This slider turns a crank's rotation into the flick of a toy snake's soft tongue. 200,000 are needed a year.

Datum: the crank pin's centre at its foremost point, with z = 0 in the tongue's middle plane; sizes in mm.
- Crank pin: 1.6 across, throw 2.5, reaching down to z -1.5. The crank's disc turns above z 0.8.
- Guides: two ledges at z -1.6 between side walls 12.4 apart. Each ledge is 1.4 wide.
- Tongue: soft, 1 thick, with a closed eye that is stretched over this part and held by it. The eye's band is 1.3 wide and must not rub on the walls.
- Two fixed pillars, at 4.8 either side of the middle, stop whatever reaches 2.87 ahead of the pin at z -1.5.
- Loads: 6 N from the crank at mid-stroke if the tongue is held, and a child's pull forward, which must not reach the crank when the tongue is fully out.

The crank needs a hard slot and the tongue must be soft, so the slot gets a piece of its own. Acetal slides dry on the ledges and the pin.

A plate of 5.6 x 12 x 1 mm lies under the tongue and runs on the ledges with 0.2 mm at each side. At mid-stroke the pin pushes 2.5 mm off centre. With 4 mm of straight flank and a friction of 0.2, the guides take back 2 x 0.2 x 2.5 / 4, a quarter of the force, so the plate does not jam.

On it stands a collar of 3.6 x 8.8 mm, as tall as the tongue is thick. The tongue's eye lies round it, kept down by the crank's disc. The cross slot is 2.0 x 7.2 mm and leaves 0.8 mm of collar all round.

The plate reaches 2.8 mm ahead of the pin. Pulled forward with the tongue fully out, it meets the pillars after 0.07 mm, before the slot's 0.2 mm of play is used up. The pillars so lead by 0.13 mm, and plate, slot, pin and pillars are moulded parts that can together be 0.1 mm out. A slot of 1.8 x 7.0 mm, with 0.1 mm of play, would leave a lead of 0.03 mm only, and in some snakes the pull would reach the crank first. The wider slot costs the tongue 0.2 mm of its stroke, which is 4.6 mm instead of 4.8.

The model, in build123d:

```python
"""Yoke. The stiff slider under the tongue, with the crank's cross slot. A pull on the tongue draws it against the jaw's front pillars, and spares the crank."""

from build123d import *

SLIP = 0.2  # play of a moulded running fit, on the diameter
LEAD_IN = 0.3
TONGUE_THICK = 1
CRANK_THROW = 2.5
CRANK_PIN = 1.6
CRANK_PIN_PLAY = 0.4  # across the slot; more than SLIP, so that the pillars take a pull before the pin does
YOKE = (5.6, 12, 1)  # length, width and thickness of its plate, which lies under the tongue
YOKE_COLLAR = (3.6, 8.8, 0.9)  # length, width, corner radius
YOKE_FOOT = -TONGUE_THICK / 2 - YOKE[2]

slot = (2 * CRANK_THROW + SLIP, CRANK_PIN + CRANK_PIN_PLAY)
with BuildPart() as part:
    with BuildSketch(Plane.XY.offset(YOKE_FOOT)):
        RectangleRounded(*YOKE[:2], 0.8)
    extrude(amount=YOKE[2])
    with BuildSketch():
        RectangleRounded(*YOKE_COLLAR)
    extrude(amount=TONGUE_THICK / 2, both=True)
    with BuildSketch():
        SlotCenterToCenter(*slot, rotation=90)
    extrude(amount=-YOKE_FOOT, both=True, mode=Mode.SUBTRACT)
    chamfer(part.faces().sort_by(Axis.Z)[-1].inner_wires()[0].edges(), LEAD_IN)

result = part.part
```
